Cargo bay under a drone. x forward from the aircraft's centre, z from the ground, mm.
- Hangs by M3 screws from a tray, underside z = 299, at (36, ±86), (-122, ±86). A 2 mm shell floor with 8 mm holes lies between. Behind a seam that meets the bay at x = -58, the shell's walls are a battery cover, which slides on from the tail just above the bay's rim.
- Box: 154 x 156 x 67, 3.4 kg loaded, from the tail to x = 18, base at z = 212; a 6 x 8 rebate along its left foot must prevent wrong loading. Landing: 12.3 g.
- Door: 4 mm hinge screws at x = -153, z = 203, y = ±62; top z = 283.
- Turn button: M3 pivot at y = 0, z = 290, quarter turn between stops; 6 x 7 ball plunger at y = -11.
- Side panels, 1 mm, inside: x = -135 to 73, z = 218 to 287; M3 at (-109, 230), (26, 228).
- Front face: gauge 30 x 14, switch 19.2 x 13. Floor: rangefinder at (31, 36), looking down; two 10 mm eyes 14 apart and two M3 screws 32 apart, both along y.
- Rain. Ten a year.

The loaded box presses with 3.4 x 12.3 x 9.81, about 410 N. A thin nylon tub with large side windows would bend at the windows' corners, so the load gets its own path: rails under the box reach out to the side walls, and a post in each corner hangs them from the rim. It is all one sintered piece, painted, with 2 mm walls.

At each screw an 11 mm shoulder bears on the shell's floor and a 7 mm spigot passes through it to the tray. The screws are driven through 7 mm holes in the bay's floor. The front two also drain it; the rear two pass through the posts' feet and open 7 mm above the floor. A lip behind the 3 mm gap to the shell keeps rain out.

Side guides leave the box 1 mm each way, and the mouth is flared. A rib by the left guide enters the box's rebate and stops a box turned round. Hinge lugs, the button's stop and the plunger's bore are printed in.

CAD program (build123d, mm):

```python
"""Bay. Its mouth is flared. The rib by its left guide enters the box's rebate, and stops a box that comes the wrong way round."""

from build123d import *

WALL = 2
M3_CLEAR = 3.4
INSERT_D, INSERT_L = 4, 6
TRAY_Z = 299
BAY_SCREWS = [(x, s * 86) for x in (36, -122) for s in (1, -1)]
BODY_W, BODY_Z, TAIL_X = 97, 297, -148
COVER_SEAM = [(-41, 410), (-63, 341), (-58, 290)]
GROOVE = (1.2, 0.7)
BAY_TOP, BAY_Z, BAY_NOSE = 294, 208, (84, 44)
BAY = [(BAY_NOSE[0], BODY_W, BAY_TOP), (BAY_NOSE[1], BODY_W, BAY_Z),
       *[(x, y, z) for x, y in ((-138, BODY_W), (TAIL_X, 84)) for z in (BAY_Z, BAY_TOP)]]
BAY_WINDOW = [(68, 283), (-131, 283), (-131, 222), (-126, 222), (-116, 239), (-102, 239), (-92, 222), (8, 222), (15, 236), (46, 236)]
PANEL_OUTLINE = [(73, 287), (-135, 287), (-135, 218), (41, 218)]
PANEL_SCREWS = [(-109, 230), (26, 228)]
BAY_LIP = [(81.5, 95.5), (-137.3, 95.5), (-146.5, 83.5)]
BAY_LUG_Z, BAY_SPIGOT, RAIL_Z = 290, 7, 212
RAIL_Y, FRONT_POST_Y, RIM_BEAM_Y = 58, 87, 85  # inner faces
POST_EDGE, POST_FOOT, POST_GAP, RIM_GAP = 5, 26, 1, 0.3  # the gaps are to the side panel and the body
KNUCKLE_R, KNUCKLE_Y, SHOULDER_D, SHOULDER_L = 5, 62, 4, 10
DOOR_AXIS = (TAIL_X - KNUCKLE_R, BAY_Z - KNUCKLE_R)
DOOR_T = 2.5
DOOR_TOP = 283
BUTTON_Z, BUTTON_T, BUTTON_D = 290, 3, 13
BUTTON_TURN, BUTTON_NOTCH, BUTTON_STOP = 90, 4.5, (250, 290)
BUTTON_BOSS = 11
DETENT_R = 11
PLUNGER_D = 6
PLUNGER_L = 7
PLUNGER_COLLAR = (6.5, 1)
DETENTS = [tuple(Vector(DETENT_R, 0).rotate(Axis.Z, turn))[:2] for turn in (BUTTON_TURN, 0)]
BOX_X = -59
BOX_L = 154
BOX_W = 156
BOX_PLAY = 1
BOX_KEY = (6, 8)
FRONT_UP = 19
GAUGE_Y = -55
GAUGE_SIZE = (30, 14)
SWITCH_Y = -15
SWITCH_CUT = (19.2, 13)
RANGER_AT, RANGER_SCREW = (31, 36), 16
FRONT_BOSS_Y, FRONT_BOSS, FRONT_PORT_Y = 36, (56, 22, 6), 83
ADD, CUT = Mode.ADD, Mode.SUBTRACT
ON_BASE = (Align.CENTER, Align.CENTER, Align.MIN)
UP = (0, 0, 1)
DOWN = (0, 0, -1)
ASTERN = (-1, 0, 0)
LEFT = (0, 1, 0)
SIDES = (1, -1)


def facing(point, way):
    """A place whose z points along way."""
    return Plane(point, z_dir=way).location


def both_sides(half):
    """A closed outline from its left half."""
    return [*half, *[(x, -y) for x, y in reversed(half) if y]]


def outline(points, radius=0):
    with BuildSketch() as shape:
        Polygon(*points, align=None)
        if radius:
            fillet(shape.vertices(), radius)
    return shape.sketch


def slot(ends, width):
    a, b = (Vector(*end) for end in ends)
    with BuildSketch() as shape:
        SlotCenterPoint((a + b) / 2, b, width)
    return shape.sketch


def sector(inner, outer, angles):
    with BuildSketch() as shape:
        Circle(outer)
        if inner:
            Circle(inner, mode=CUT)
        Polygon((0, 0), *[Vector(3 * outer, 0).rotate(Axis.Z, turn) for turn in (angles[0], sum(angles) / 2, angles[1])], align=None, mode=Mode.INTERSECT)
    return shape.sketch


def prism(plane, shape, amount, mode=ADD, both=False):
    extrude(shape.moved(plane.location), amount, dir=plane.z_dir, both=both, mode=mode)


def block(xs, ys, zs, mode=ADD):
    with Locations([(sum(xs) / 2, sum(ys) / 2, sum(zs) / 2)]):
        Box(*(abs(b - a) for a, b in (xs, ys, zs)), mode=mode)


def rod(places, d, length, mode=ADD):
    """Round stock that rises along each place's z."""
    with Locations(*places):
        Cylinder(d / 2, length, align=ON_BASE, mode=mode)


def drill(places, d, depth):
    """Holes that sink against each place's z."""
    with Locations(*places):
        Cylinder(d / 2, depth, align=(Align.CENTER, Align.CENTER, Align.MAX), mode=CUT)


def trimmed(planes):
    """All that lies behind every one of the planes."""
    with BuildPart() as part:
        Box(1600, 1600, 1600)
        for plane in planes:
            split(bisect_by=plane, keep=Keep.BOTTOM)
    return part.part


def faceted(corners):
    with BuildPart() as part:
        ConvexPolyhedron([(x, s * y, z) for x, y, z in corners for s in SIDES])
    return part.part


def room(solid, wall, open_to=()):
    """The inside of a faceted body; it runs out through the faces that look along open_to."""
    planes = [Plane(face.center(), z_dir=face.normal_at()) for face in solid.faces()]
    return trimmed([p.offset(1 if any(p.z_dir.dot(Vector(way)) > 0.9999 for way in open_to) else -wall) for p in planes])


HINGES = [facing((DOOR_AXIS[0], s * KNUCKLE_Y, DOOR_AXIS[1]), (0, s, 0)) for s in SIDES]
BAY_FRONT = Plane((BAY_NOSE[1], 0, BAY_Z), x_dir=LEFT, z_dir=(BAY_TOP - BAY_Z, 0, BAY_NOSE[1] - BAY_NOSE[0])).location
GAUGE_PLACE, SWITCH_PLACE = (BAY_FRONT * Pos(y, FRONT_UP, 0) for y in (GAUGE_Y, SWITCH_Y))
BUTTON_PLACE = Plane((TAIL_X - DOOR_T, 0, BUTTON_Z), x_dir=DOWN, z_dir=ASTERN).location


def rain_lip():
    """Stands behind the shadow gap; its rear corners ramp the battery cover up."""
    with BuildPart() as part:
        with BuildSketch(Plane.XY.offset(BAY_LUG_Z + 1)):
            Polygon(*both_sides(BAY_LIP), align=None)
            offset(amount=-WALL, kind=Kind.INTERSECTION, mode=CUT)
        extrude(amount=BODY_Z - RIM_GAP - BAY_LUG_Z - 1)
        for s in SIDES:
            prism(Plane.XZ.offset(-s * BODY_W), outline([(-142, BAY_TOP), (-136, BAY_TOP), (-118, BODY_Z), (-142, BODY_Z)]), 5, CUT, both=True)
    return part.part


def bay_frame():
    """Carries the box in a landing: two rails that reach the side walls, and a post in each corner that hangs them from the rim."""
    floor, jamb, front = BAY_Z + WALL, BOX_W / 2 + BOX_PLAY + 0.5, BOX_X + BOX_L / 2 + 4
    (top_x, top_z), (rear_x, _), _, (low_x, low_z) = PANEL_OUTLINE
    rail = [(TAIL_X + WALL, floor), (TAIL_X + 10, RAIL_Z), (front, RAIL_Z), (front, floor)]
    front_post = [(x + POST_GAP, z) for x, z in ((low_x, floor), (low_x, low_z), (top_x, top_z), (top_x, BAY_TOP), (BAY_NOSE[0], BAY_TOP), (BAY_NOSE[0], floor))]
    rear_post = [(TAIL_X - POST_EDGE, jamb), (rear_x - POST_GAP, jamb), (rear_x - POST_GAP, BODY_W + POST_EDGE), (TAIL_X - POST_EDGE, BODY_W + POST_EDGE)]
    with BuildPart() as part:
        for s in SIDES:
            for y, corners in ((RAIL_Y, rail), (FRONT_POST_Y, front_post)):
                prism(Plane.XZ.offset(-s * y), outline(corners), s * (y - BODY_W))
            prism(Plane.XY.offset(floor), outline([(x, s * y) for x, y in rear_post], POST_EDGE), BAY_TOP - floor)
            block((TAIL_X, rear_x + POST_FOOT), (s * jamb, s * BODY_W), (floor, low_z - POST_GAP))
        add(room(faceted(BAY), WALL / 2, [UP]), mode=Mode.INTERSECT)
    return part.part


def hinge_lug():
    x, z = DOOR_AXIS
    with BuildSketch() as shape:
        with Locations(DOOR_AXIS):
            Circle(KNUCKLE_R)
        Polygon((x, z - KNUCKLE_R), (x + 6, z - KNUCKLE_R), (x + 20, BAY_Z), (x, BAY_Z), align=None)
    return shape.sketch


outer = faceted(BAY)
floor, side, front = BAY_Z + WALL, BOX_W / 2 + BOX_PLAY, BOX_X + BOX_L / 2
lintel, (boss_w, boss_h, boss_out) = DOOR_TOP - 2, FRONT_BOSS
with BuildPart() as boss:
    with BuildSketch(Plane(BAY_FRONT * Pos(FRONT_BOSS_Y, FRONT_UP - 3, 0))):
        Rectangle(boss_w, boss_h)
    extrude(amount=boss_out, taper=30)
with BuildPart() as part:
    add([outer, boss.part])
    add(room(outer, WALL, [UP]), mode=CUT)
    add(bay_frame())
    for s in SIDES:
        prism(Plane.XZ.offset(-s * BODY_W), outline(BAY_WINDOW, 2), WALL, CUT, both=True)
        drill([facing((x, s * BODY_W, z), (0, s, 0)) for x, z in PANEL_SCREWS], M3_CLEAR, WALL)
        block((BAY_SCREWS[0][0], BAY_LIP[0][0]), (s * RIM_BEAM_Y, s * BAY_LIP[0][1]), (BAY_LUG_Z, BODY_Z - RIM_GAP))  # from the front post to its screw
        block((front, front + 4), (s * 58, s * 73), (floor, RAIL_Z + 20))
        prism(Plane.XY.offset(floor), outline([(x, s * (side + y)) for x, y in ((-130, 1), (-126, 0), (front + 4, 0), (front + 4, 2), (-130, 2))]), RAIL_Z + 6 - floor)
        drill([BAY_FRONT * Pos(s * FRONT_PORT_Y, FRONT_UP - 3, 0)], 6, WALL)
        prism(Plane.XZ.offset(-s * (KNUCKLE_Y + SHOULDER_L / 2)), hinge_lug(), SHOULDER_L / 2 - 0.3, both=True)
    block((-116, front + 4), (side - BOX_KEY[0], side), (floor, RAIL_Z + 6))
    add(faceted([*[(TAIL_X, side + 2, z) for z in (floor - 1, lintel + 1.3)], *[(TAIL_X + WALL, side + 0.5, z) for z in (floor, lintel)]]), mode=CUT)
    prism(Plane.XZ.offset(-BODY_W), slot([(COVER_SEAM[2][0], z) for z in (BAY_WINDOW[0][1], BAY_TOP)], GROOVE[0]), GROOVE[1], CUT)
    prism(Plane.XZ.offset(BODY_W), slot([(COVER_SEAM[2][0], z) for z in (BAY_WINDOW[0][1], BAY_TOP)], GROOVE[0]), -GROOVE[1], CUT)
    with BuildSketch(Plane.XY.offset(BAY_LUG_Z)):  # the rim's flange and the screws' lugs
        Polygon(*both_sides(BAY_LIP), align=None)
        add(outline(both_sides([(90, 89), (-128, 89), (-136, 78)])), mode=CUT)
        with Locations(*BAY_SCREWS):
            RectangleRounded(16, 14, 3)
    extrude(amount=BAY_TOP - BAY_LUG_Z)
    rod([(x, y, BAY_TOP) for x, y in BAY_SCREWS], BAY_SPIGOT + 4, BODY_Z - BAY_TOP)
    rod([(x, y, BODY_Z) for x, y in BAY_SCREWS], BAY_SPIGOT, WALL)
    add(rain_lip())
    rod([(x, y, BAY_LUG_Z) for x, y in BAY_SCREWS], M3_CLEAR, TRAY_Z - BAY_LUG_Z, CUT)
    rod([(x, y, BAY_Z) for x, y in BAY_SCREWS], 7, RAIL_Z + 6 - BAY_Z, CUT)  # driver access; the front two also drain the floor
    prism(Plane(BUTTON_PLACE), slot([(0, -4), DETENTS[0]], BUTTON_D), -BUTTON_BOSS)
    prism(Plane(BUTTON_PLACE), sector(BUTTON_NOTCH + 0.3, 9, BUTTON_STOP), BUTTON_T - 0.2)
    drill([BUTTON_PLACE], INSERT_D, INSERT_L + 2.5)
    drill([BUTTON_PLACE * Pos(*DETENTS[0])], PLUNGER_D, PLUNGER_L + 0.5)
    drill([BUTTON_PLACE * Pos(*DETENTS[0])], PLUNGER_COLLAR[0] + 0.5, PLUNGER_COLLAR[1])
    rod(HINGES, SHOULDER_D + 0.4, SHOULDER_L, CUT)
    for place, size in ((GAUGE_PLACE, GAUGE_SIZE), (SWITCH_PLACE, SWITCH_CUT)):
        with Locations(place):
            Box(*size, 2 * WALL + 1, mode=CUT)
    for y, d in ((7, 11), (RANGER_SCREW, M3_CLEAR)):
        rod([(RANGER_AT[0], RANGER_AT[1] + s * y, BAY_Z) for s in SIDES], d, WALL, CUT)

result = part.part
```
